Slurry from a blasting chamber runs down a hopper into a small off-centre sump. Design the hopper's rear wall, through which the pump draws.
- Datum: x from the cabinet's middle; height and depth from the sump floor's rear edge.
- Lower edge: x = 128 to 302. Upper edge: x = ±518, height 493, 340 mm further back.
- The sump's left wall is upright at x = 128 up to height 100; from there the left hopper wall runs to the upper corner.
- A suction pipe, bore 74 mm, meets the outside squarely at x = 215, height 80. An upright intake pipe, 80 mm across, stands over the same place inside.
- Pipe and strainer weigh about 17 kg with slurry, centred 0.3 m behind.
- An overflow pipe, bore 25 mm, leaves squarely at x = 60 and keeps the level at 290.
- Slurry: water with 15% glass beads, 1.22 kg/l. Beads must slide off.
- 50 a year.

The given edges set the slope: 493 mm up over 340 mm back is 55 degrees, steep enough that I expect beads to slide. The wall is one flat, five-sided sheet of 2 mm 304, laser cut and welded to its neighbours at the corners. It has no fold or ledge for beads to rest on. Left of x = 128, though, they slide into the corner with the left hopper wall, which falls only 393 mm over 701, or 29 degrees. Beads can settle there, and must be hosed down.

Water pressure is modest. At 90 mm below the surface it is 1.1 kPa, and the wall is 426 mm wide there. As a clamped strip that gives 0.0011 x 426² / (2 x 2²) = 25 MPa.

The suction hole is 74 mm, the same as the suction pipe's bore, so no step catches beads between the two. Inside the intake pipe's longer, oval foot, though, about 30 mm of sheet is left below the hole, and beads will fill that small wedge. The strainer's 167 N x 0.3 m = 50 N m bends the sheet round this hole. The intake pipe helps, since its mitred foot is welded to the inner face over an oval 141 mm long. This spot still needs a load test.

The overflow hole is 25 mm, centred at height 300, so its lower edge holds the water at 290.

The part in CadQuery (millimetres):

```python
"""Hopper rear, drawn flat.

x runs from the cabinet's middle, y up the slope from the lower edge, and z inward: the inner face is z = 2.
The constants' heights count from the floor under the cabinet, 360 below the sump's floor, and their depths from the cabinet's middle.
"""

import math
import cadquery as cq

SHEET = 2  # thickness
HALF = 550  # half the cabinet's width and depth
LIP = 30  # the cabinet's walls stand this far inside that
SHELL = HALF - LIP
ROOM = SHELL - SHEET
HOPPER_TOP = 853
SUMP_Z = 360
SUMP_LEFT = 128
SUMP_RIGHT = 302
SUMP_REAR = 178
SUMP_KNEE = 460
REAR_SLOPE = math.degrees(math.atan2(HOPPER_TOP - SUMP_Z, ROOM - SUMP_REAR))
OVERFLOW_X = 60
OVERFLOW_Z = 660
PUMP_X = (SUMP_LEFT + SUMP_RIGHT) / 2
SUCTION_Y = 366
SUCTION_Z = 348
SUCTION_BORE = 74
SUCTION_UP = (SUCTION_Y - SUMP_REAR) * math.cos(math.radians(REAR_SLOPE)) + (SUCTION_Z - SUMP_Z) * math.sin(math.radians(REAR_SLOPE))


def up_slope(z, slope):
    """How far up a hopper wall the height z lies."""
    return (z - SUMP_Z) / math.sin(math.radians(slope))


def hopper_wall(slope):
    """The wall's outline, with y up its slope."""
    top = up_slope(HOPPER_TOP, slope)
    return [(SUMP_LEFT, 0), (SUMP_RIGHT, 0), (ROOM, top), (-ROOM, top), (SUMP_LEFT, up_slope(SUMP_KNEE, slope))]


result = (
    cq.Workplane("XY")
    .polyline(hopper_wall(REAR_SLOPE))
    .close()
    .extrude(SHEET)
    .faces(">Z")
    .workplane(origin=(0, 0, SHEET))
    .pushPoints([(PUMP_X, SUCTION_UP)])
    .hole(SUCTION_BORE)
    .faces(">Z")
    .workplane(origin=(0, 0, SHEET))
    .pushPoints([(OVERFLOW_X, up_slope(OVERFLOW_Z, REAR_SLOPE))])
    .hole(25)
)
```
